Under a floor scrubber a toothed belt runs round a pulley whose axis is 35 mm above the wet floor, and this part keeps fingers and splash off it from below. Measured from the lower pulley's axis on the face of the plate that carries it (x forward, z up), the belt is 23.8 mm in radius round that pulley, lies 13.5 to 22.5 mm off the plate, and climbs to a small pulley at (−16, 74.5), where its outer radius is 8.6 mm; the pulley's shaft ends 24 mm off the plate. The plate has M4 tapped holes at (−34, 23) and (26, 23), its lower edge lies 24 mm below the axis, a cover's inner face lies 32 mm off the plate, and 1,500 guards are needed a year.

Splash and fingers come from below and from the side, so the guard is a tub: closed underneath and outside, and open at the top where the belt climbs away. It ends 29 mm above the shaft.

Its lower wall curves at 28 mm radius round the pulley, and its sides follow the two belt runs. The smallest gap to the belt, underneath, is about 1.8 mm, and 7 mm remain to the floor. The tub is 26.5 mm deep with a 2 mm face, which clears the shaft's end by 0.5 mm.

The plate ends 2 mm above the inside of the lower wall, so a slit 2 mm high and about 21 mm long stays open between them. It is too narrow for a finger, and it drains the tub, whose floor falls 1° toward it. But some splash can come in through it from under the plate and reach the belt, so the guard as drawn doesn't fully keep splash off. The plate must reach 4 mm lower, level with the guard's underside: that closes the slit, and 7 mm still remain to the floor. A notch in the lower wall's edge, 4 mm wide and running 3 mm out from the plate, must then drain the tub. It opens straight down and ends 10.5 mm short of the belt.

It is moulded in ABS with 2 mm walls. All walls lean 1°, so it draws straight off in the direction in which it is fitted. Two ears lie flat on the plate outside the tub, where a driver reaches their screws.

CAD program (CadQuery, mm):

```python
"""Belt guard. Keeps fingers and splash off the belt from below.

X is forward, Z up, and Y points away from the plate. The lower pulley's axis is at x = 116, z = 37,
the plate's face at y = 215, and the wet floor at z = 2.
"""

import math
import cadquery as cq

DRAFT = 1
CLEAR4 = 4.5
BEAM_Y = 210
PLATE_T = 5
FLANK_PLATE, GUARD_TOP, GUARD_H, GUARD_WALL = BEAM_Y + PLATE_T, 66, 26.5, 2
GUARD, GUARD_R = [(87, 72), (87, 9), (159, 9), (132, 72)], 28
GUARD_SCREWS = [(82, 60), (142, 60)]


def flank(y):
    """Workplane with x and z; it faces -Y."""
    return cq.Workplane("XZ", origin=(0, y, 0))


def guard_outline():
    """The guard's outline on the plate, with its two lower corners rounded."""
    wire = cq.Wire.makePolygon([cq.Vector(x, FLANK_PLATE, z) for x, z in GUARD], close=True)
    return wire.fillet2D(GUARD_R, [v for v in wire.Vertices() if v.Center().z < 10])


def guard_outside():
    body = flank(FLANK_PLATE).newObject([guard_outline()]).toPending().extrude(-GUARD_H, taper=DRAFT)

    x0, x1 = GUARD_SCREWS[0][0] - 5, GUARD_SCREWS[1][0] + 5
    z0, z1 = GUARD_TOP - 11, GUARD_TOP + 2
    flange = (
        flank(FLANK_PLATE)
        .center((x0 + x1) / 2, (z0 + z1) / 2)
        .sketch()
        .rect(x1 - x0, z1 - z0)
        .vertices()
        .fillet(2)
        .finalize()
        .extrude(-GUARD_WALL, taper=DRAFT)
    )

    # the open top slopes down away from the plate
    end = FLANK_PLATE + GUARD_H
    above = (
        cq.Workplane("YZ", origin=(60, 0, 0))
        .polyline([
            (FLANK_PLATE, GUARD_TOP),
            (end, GUARD_TOP - GUARD_H * math.tan(math.radians(DRAFT))),
            (end, 100),
            (FLANK_PLATE, 100),
        ])
        .close()
        .extrude(110)
    )
    return body.union(flange).cut(above)


cavity = (
    flank(FLANK_PLATE)
    .newObject([guard_outline()])
    .toPending()
    .offset2D(-GUARD_WALL)
    .extrude(GUARD_WALL - GUARD_H, taper=DRAFT)
)
screws = flank(FLANK_PLATE).pushPoints(GUARD_SCREWS).circle(CLEAR4 / 2).extrude(-GUARD_WALL)

result = guard_outside().cut(cavity).cut(screws)
```
